We're sealing a small cable cover to the flat top of a motor housing, IP65, at up to 90 °C with some oil about. Datum: the cover's centre, x toward the motor's rear.

The cover has a recess of 20.6 x 22.1 mm (x by y) for the seal, with 0.95 mm left above the housing when the screws are tight. Two feet, 4.8 mm wide with round ends, reach in from the sides round the screws at y ±8.3. In front the recess runs out 10 mm wide to x -11, under the cable's rubber grommet, which must be sealed from below.

In the housing's top, a plug of 3.8 x 9.8 mm is centred at (6, -3.5) and an earth terminal 5.5 mm across at (5.9, 5.1), with a crimp barrel that starts 0.5 mm above the housing and slants up and forward to x -1.4. Both must stay free. A 3 mm pin hole at (-8, 0) must be covered. We need 100,000 a year.

A flat seal with oil about suits nitrile sheet, cut with a rule die. At 1.2 mm thick it is squeezed to 0.95 mm, by 21%.

Rubber needs somewhere to go when squeezed, so the outline is 0.2 mm inside the recess, except at the very front: 20.2 x 21.7 mm, with 5.2 mm notches round the feet. In front a tongue 9.6 mm wide runs out to x -11 and closes the grommet's underside.

One opening frees both the plug and the terminal. It runs from x -1.5 to 8.8 and is 19.1 mm wide, which leaves a 1.3 mm rim and 1.2 mm round the feet. Ahead of x -1.5 the sheet is left whole, so it covers the pin hole.

The part in build123d (millimetres):

```python
"""Power gasket."""

import functools
from build123d import *

COVER = (22, 23.5)
COVER_AT = 88
COVER_SCREW_Y = 8.3
GROMMET_W = 9
GASKET_T = 1.2
SKIRT, GASKET_ROOM = 0.7, 0.2  # the gasket lies in a rebate, with room to spread
GASKET_WEB, GASKET_OPEN_AT = 1.3, 86.5
FOOT_W = 4.8


def inset(size, margin):
    return [side - 2 * margin for side in size]


def notches(spot, width, count, reach=8):
    """U-shaped notches round screws, open to the nearest side."""
    with BuildSketch() as sketch:
        with Locations(*[Rot(0, 0, 360 / count * k) * Pos(spot[0], spot[1] + reach / 2) for k in range(count)]):
            SlotCenterToCenter(reach, width, rotation=90)
    return sketch.sketch


COVER_SCREWS = [(0, COVER_SCREW_Y), (0, -COVER_SCREW_Y)]


def cover_rebate(room=0):
    """Plan of the gasket's place: inside the skirt, round the feet that set its squeeze, and out under the doorway."""
    with BuildSketch() as plan:
        RectangleRounded(*inset(COVER, SKIRT + room), 0.8)
        add(notches(COVER_SCREWS[0], FOOT_W + 2 * room, 2), mode=Mode.SUBTRACT)
        Rectangle(COVER[0] / 2, GROMMET_W + 1 - 2 * room, align=(Align.MAX, Align.CENTER))
    return plan.sketch


@functools.cache
def make_power_gasket():
    # open over the phase plug and the earth terminal
    length, width = inset(COVER, SKIRT + GASKET_ROOM + GASKET_WEB)
    with BuildSketch() as opening:
        with Locations((length / 2, 0)):
            Rectangle(COVER_AT + length / 2 - GASKET_OPEN_AT, width, align=(Align.MAX, Align.CENTER))
        add(notches(COVER_SCREWS[0], FOOT_W + 2 * (GASKET_ROOM + GASKET_T), 2), mode=Mode.SUBTRACT)
        fillet([v for v in opening.vertices() if abs(v.Y) > width / 2 - 0.1 or v.X < 0], 0.5)
    with BuildPart() as gasket:
        extrude(cover_rebate(GASKET_ROOM), GASKET_T)
        extrude(opening.sketch, GASKET_T, mode=Mode.SUBTRACT)
    return gasket.part


result = make_power_gasket()
```
